As the face of a sliding 1U fibre drawer, this part holds 24 duplex adapters in a row and takes 70 N in or out on any of them. In mm from the centre line (x), its own front face (y, rearwards) and the box's underside (z), it fits between walls at x ±216.8 and below z 44; it fastens to lugs behind it, from x 195 to 213 on both sides, with M3 countersunk screws at x ±208.5, z 10, and can hook into a 12 x 1.6 slot at y 12.4 in a floor at z 2.7 to 4.2, while a fixed strip at y 9, z 0 to 1.5, with a notch 16 wide and 5 deep in its front edge at x 0, must stop it when shut. Adapter bodies are 9.3 x 12.8, upright at z 18, with flanges behind the plate and screws 18 apart; latch sleeves 7.4 across pass at x ±208.5, z 21.8 and have barbs 3.7 behind the face; the yearly need is 5,000.

Bending decides the section. With 70 N at mid-span over 417 mm, a flat 1.2 mm sheet, cut by an adapter opening and its screw holes, would reach about 1,200 MPa. Flanges 9 mm deep at top and bottom make a channel that sees about 150 MPa, and the lower flange's edge is the stop at y 9. A tongue 10 mm wide folds up from it into the floor slot and supports the middle.

The plate is DC01, turret-punched, bent and powder-coated. A pitch of 16.5 mm puts the last adapter's side at x 194.4, just clear of the lugs, and leaves webs of 6.8 mm. Openings of 9.7 x 13.2 mm close to about 9.5 x 13 under powder.

Collars 2.1 mm high, drawn round the latch holes, bring the edge that the barbs grip to 3.3 mm behind the face, with 0.26 mm to spare after coating.

The part in FreeCAD (millimetres):

```python
"""Front plate."""

import FreeCAD as App
import Part
from FreeCAD import Vector

T = 1.2  # sheet thickness
HEIGHT = 43.6  # 1U, IEC 60297
MID = HEIGHT / 2
DRAWER_W = 432.6
FLANGE, FLANGE_R = 9, 1  # the lower flange shuts against the fixed strip
TONGUE_W = 10
TONGUE_Y = 13
TONGUE_H = 5.5
SCREW_Z = 10
CSK_D = 5.4
CSK_HOLE = 3.7
PORTS, PORT_PITCH, PORT_Z = 24, 16.5, 18
CUTOUT, FIX_PITCH, FIX_HOLE = (9.7, 13.2), 18, 2.4  # the cut-out is 9.5 x 13 once coated
LATCH_X = 208.5
LATCH_HOLE = 7.7
LATCH_COLLAR = 2.1  # drawn from the plate; it sets the latch sleeve's barbs far enough from their roots to bend

BACK = Vector(0, 1, 0)


def fillet_at(shape, midpoints, radius):
    """Round the edges that have these midpoints."""
    edges = [
        e for e in shape.Edges if any(e.CenterOfMass.isEqual(p, 1e-4) for p in midpoints)
    ]
    return shape.makeFillet(radius, edges)


def rounded(origin, size, bends, radius):
    """Box centred in x, from its low corner in y and z, with the bend edges rounded."""
    x, y, z = origin
    box = Part.makeBox(*size, Vector(x - size[0] / 2, y, z))
    return fillet_at(box, [Vector(x, by, bz) for by, bz in bends], radius)


plate = rounded((0, 0, 0), (DRAWER_W, FLANGE, HEIGHT), [(0, 0), (0, HEIGHT)], 2 * T).cut(
    rounded(
        (0, T, T), (DRAWER_W, FLANGE - T, HEIGHT - 2 * T), [(T, T), (T, HEIGHT - T)], T
    )
)
flange_corners = [
    Vector(x, FLANGE, z) for x in (-DRAWER_W / 2, DRAWER_W / 2) for z in (T / 2, HEIGHT - T / 2)
]
plate = fillet_at(plate, flange_corners, FLANGE_R)

# tongue
tongue = rounded(
    (0, FLANGE - T, 0), (TONGUE_W, TONGUE_Y - FLANGE + T, TONGUE_H), [(TONGUE_Y, 0)], 2 * T
).cut(
    rounded(
        (0, FLANGE - T, T), (TONGUE_W, TONGUE_Y - FLANGE, TONGUE_H - T), [(TONGUE_Y - T, T)], T
    )
)

# latch collars
collars = [
    Part.makeCylinder((LATCH_HOLE + T) / 2, LATCH_COLLAR, Vector(x, T, MID), BACK)
    for x in (-LATCH_X, LATCH_X)
]

body = plate.multiFuse([tongue] + collars).removeSplitter()

cuts = []
for i in range(PORTS):
    x = (i - (PORTS - 1) / 2) * PORT_PITCH
    width, height = CUTOUT
    cuts.append(Part.makeBox(width, T, height, Vector(x - width / 2, 0, PORT_Z - height / 2)))
    for z in (PORT_Z - FIX_PITCH / 2, PORT_Z + FIX_PITCH / 2):
        cuts.append(Part.makeCylinder(FIX_HOLE / 2, T, Vector(x, 0, z), BACK))

for x in (-LATCH_X, LATCH_X):
    cuts.append(Part.makeCylinder(LATCH_HOLE / 2, T + LATCH_COLLAR, Vector(x, 0, MID), BACK))
    screw = Vector(x, 0, SCREW_Z)
    cuts.append(
        Part.makeCylinder(CSK_HOLE / 2, T, screw, BACK).fuse(
            Part.makeCone(CSK_D / 2, 0, CSK_D / 2, screw, BACK)
        )
    )

result = body.cut(cuts).removeSplitter()
Part.show(result)
```
